Two starter batteries stand end to end on the steel deck of a tracked vehicle. Kerbs keep them from sliding sideways; this part holds them down and together lengthwise.

Datum: the deck, midway between the two batteries.
- Together they are 414 mm long, 175 mm wide and 190 mm high, and weigh 24 kg.
- A rubber pad lies on top of them, 5 mm thick when squeezed.
- The deck has a tapped M8 hole at each end, on the centre line, 225.4 mm from the middle.
- The poles, 17 mm across and 18 mm high, stand 55 mm to one side of the centre line. Metal must keep well away from them.
- Shocks up to 3 g.
- 60 a year.

One strip bent to a hat holds both batteries with two bolts. It is S235, 4 mm thick and 40 mm wide, cut by laser, bent and painted. At 40 mm its edge stays 26 mm from the poles.

Inside it measures 414.8 mm between the legs, 0.4 mm free at each end, so the batteries can't shunt. It is 195 mm high inside, and pulling the feet down onto the deck squeezes the pad to its 5 mm.

A shock of 3 g lifts with 710 N, half at each foot. The bolt sits 14 mm from the leg, which makes 5.0 N m, or 47 MPa in the foot. The top is weaker, and sets the thickness: the batteries push up along all its 415 mm, and with the legs' help that still makes 19 N m at the corners and nearly as much in the middle. In 3 mm sheet that would be 310 MPa, where S235 yields at 235; in 4 mm it is 180 MPa. The holes are 9 mm. All four bends have an inner radius of 4 mm, equal to the thickness. The holes' edges lie 5.5 mm from the bends, which is close for 4 mm sheet, but a hole drawn slightly oval still takes its M8 bolt.

CAD program (CadQuery, mm):

```python
"""Battery strap. X runs along the batteries, with the middle between them at 603.5; Y is up, with the deck at 533; Z runs across, from the centre line."""

import cadquery as cq

CLEAR = {4: 4.5, 5: 5.5, 6: 6.6, 8: 9, 10: 11, 12: 13.5, 16: 17.5, 24: 26}  # clearance holes
DECK_Z = 533
BATTERY, BATTERY_Y, STRAP_T, STRAP_W, STRAP_FOOT = (175, 207, 190), (500, 707), 4, 40, 18  # case L1 of EN 50342
STRAP_PAD = 5  # 6 mm rubber, squeezed

STRAP_Y = (BATTERY_Y[0] - BATTERY[1] / 2 - 0.4, BATTERY_Y[1] + BATTERY[1] / 2 + 0.4)
STRAP_BOLTS = [(STRAP_Y[0] - STRAP_FOOT, 0), (STRAP_Y[1] + STRAP_FOOT, 0)]
STRAP_TOP = DECK_Z + BATTERY[2] + STRAP_PAD + STRAP_T

front, rear = STRAP_Y[0] - STRAP_T / 2, STRAP_Y[1] + STRAP_T / 2
strap = (
    cq.Workplane("XY")
    .polyline([
        (front - 30, DECK_Z),
        (front + STRAP_T / 2, DECK_Z),
        (front + STRAP_T / 2, STRAP_TOP - STRAP_T),
        (rear - STRAP_T / 2, STRAP_TOP - STRAP_T),
        (rear - STRAP_T / 2, DECK_Z),
        (rear + 30, DECK_Z),
        (rear + 30, DECK_Z + STRAP_T),
        (rear + STRAP_T / 2, DECK_Z + STRAP_T),
        (rear + STRAP_T / 2, STRAP_TOP),
        (front - STRAP_T / 2, STRAP_TOP),
        (front - STRAP_T / 2, DECK_Z + STRAP_T),
        (front - 30, DECK_Z + STRAP_T),
    ])
    .close()
    .extrude(STRAP_W / 2, both=True)
)

# bends: inner radius, then outer radius
strap = strap.edges("|Z exc (<Y or >Y or <X or >X)").fillet(STRAP_T)
strap = strap.edges("(|Z and (<Y or >Y)) exc (<X or >X)").fillet(2 * STRAP_T)

bolt_holes = (
    cq.Workplane("XZ", origin=(0, DECK_Z + STRAP_T, 0))
    .pushPoints(STRAP_BOLTS)
    .circle(CLEAR[8] / 2)
    .extrude(STRAP_T)
)

result = strap.cut(bolt_holes)
```
